- Turned by hand through 82° between stops, it moves the four zoom groups of a projector lens.
- Datum: its rear end, which runs against a flange. Distances run forward.
- Each group has three rollers at thirds, 3.97 mm in diameter, reaching from 33.2 to 34.9 mm radius. Straight guides in the fixed barrel, inside this part, keep the groups from turning.
- Roller positions from wide to long: A 66.9 to 91.7 mm, B 57.6 to 83.0, C 19.1 to 72.4, D 9.7 to 39.4, along the optical tables. C is steepest, with 11.1 mm in a sixth of its run.
- Runs on two greased lands, 66.4 mm in diameter, at 0 to 5 and 92 to 97 mm. A spring washer presses on its front end, at 99 mm, with 27 N.
- Driven by three M2 screws at thirds, 81 mm from the datum.
- The mount's bore around its rear is 72.3 mm.
- 100 N sideways push near the front; drive torque 0.4 N m.
- Yearly need: 4,000.

Roller play of hundredths over a 53 mm stroke asks for machined slots. A moulding would need radial cores for twelve curves, and its shrinkage would shift every cam. So this is 6061-T6 tube, turned to 71.5 × 66.5 × 99 mm, milled and anodised.

The twelve slots are 4 mm wide and sweep 84°, a degree more than the stops allow at each end. The steepest then stands at 53° to the circumference. Since each curve comes three times, 36° is left between copies. That makes three unbroken ribs, about 17 mm wide, along the whole tube, and the drive screws sit in the middle of them.

A 3 mm hole near the rear, also on a rib, pins the tube to an indexing arbor. It stays there until all cams are cut, so the groups keep their places to each other.

The 2.5 mm wall gives the rollers 1.6 mm of bearing and the M2 screws enough thread. Chamfered ends ease it over the lands.

The model, in FreeCAD:

```python
"""Cam barrel.

z runs rearward from the lens's front face: the datum, the rear end, is at z = 151, and distances from it are 151 - z.
"""

from math import atan2, degrees, radians
import FreeCAD as App
import Part
from FreeCAD import Vector

THIRDS = (0, 120, 240)
CAM_START, CAM_SWEEP, SLOT_W = 18, 84, 4
CAMS = {
    "A": (84.11, 79.73, 75.86, 72.36, 69.39, 66.96, 64.98, 63.37, 62.08, 61.08, 60.30, 59.75, 59.35),  # keeps the image plane still
    "B": (93.4, 92.9, 91.6, 88.4, 81.3, 73.0, 68.0),
    "C": (131.9, 121.9, 110.8, 100.1, 90.7, 83.5, 78.6),
    "D": (141.3, 136.0, 130.0, 124.1, 118.7, 114.5, 111.6),
}
CAM_R, CAM_BORE_R, CAM_FRONT, CAM_REAR = 35.75, 33.25, 52, 151
DATUM_D, DATUM_Z = 3, 146  # this hole pins the tube to an indexing arbor, which it stays on until all cams are cut
CHAMFER = 0.3
TAB_SCREW_Z = 70
M2 = 2


def radial(diameter, z):
    """A cutter for a hole through the wall at angle 0, pointing outward."""
    return Part.makeCylinder(diameter / 2, 8, Vector(CAM_R - 4, 0, z), Vector(1, 0, 0))


def cam_z(group, angle):
    """z of a cam at an angle of the cam barrel: a smooth cubic through its table."""
    table = CAMS[group]
    row = (3 * table[0] - 3 * table[1] + table[2], *table, 3 * table[-1] - 3 * table[-2] + table[-3])
    steps = (angle - CAM_START) / CAM_SWEEP * (len(table) - 1)
    k = min(max(int(steps), 0), len(table) - 2)
    (a, b, c, d), t = row[k:k + 4], steps - k
    return b + t * (c - a + t * (2 * a - 5 * b + 4 * c - d + t * (3 * b - 3 * c + d - a))) / 2


def cam_plane(group, angle):
    """The plane across a cam slot in the middle of the wall: x points outward, z along the slot."""
    r = (CAM_R + CAM_BORE_R) / 2
    rise = (cam_z(group, angle + 0.1) - cam_z(group, angle - 0.1)) / radians(0.2)
    across = App.Placement(Vector(r, 0, cam_z(group, angle)), App.Rotation(Vector(1, 0, 0), degrees(atan2(-r, rise))))
    return App.Placement(Vector(0, 0, 0), App.Rotation(Vector(0, 0, 1), angle)) * across


def cam_section(plane, depth, low, high):
    """A rectangle on a plane across a cam slot, from low to high in the plane's y."""
    x = depth / 2
    corners = [(-x, low), (x, low), (x, high), (-x, high), (-x, low)]
    return Part.makePolygon([plane.multVec(Vector(u, v, 0)) for u, v in corners])


def cam_slot(group):
    """The room that a roller sweeps out along one cam."""
    depth, planes = CAM_R - CAM_BORE_R + 1.5, [cam_plane(group, CAM_START + CAM_SWEEP * k / 24) for k in range(25)]
    sections = [cam_section(plane, depth, -SLOT_W / 2, SLOT_W / 2) for plane in planes]
    slot = Part.makeLoft(sections, True, False, False, 8)
    for plane, way in ((planes[0], -1), (planes[-1], 1)):
        half = Part.Face(cam_section(plane, depth, 0, SLOT_W / 2))
        end = half.revolve(plane.Base, plane.Rotation.multVec(Vector(way, 0, 0)), 180)
        slot = slot.fuse(end)
    return slot


def cam_wall(r, way):
    return [(r + way * CHAMFER, CAM_FRONT), (r, CAM_FRONT + CHAMFER), (r, CAM_REAR - CHAMFER), (r + way * CHAMFER, CAM_REAR)]


profile = [Vector(x, 0, z) for x, z in cam_wall(CAM_R, -1) + cam_wall(CAM_BORE_R, 1)[::-1]]
barrel = Part.Face(Part.makePolygon(profile + profile[:1])).revolve(Vector(0, 0, 0), Vector(0, 0, 1), 360)
for cutter in [cam_slot(group) for group in CAMS] + [radial(M2, TAB_SCREW_Z)]:
    for angle in THIRDS:
        barrel = barrel.cut(cutter.rotated(Vector(0, 0, 0), Vector(0, 0, 1), angle))
barrel = barrel.cut(radial(DATUM_D, DATUM_Z))

result = barrel
Part.show(result)
```
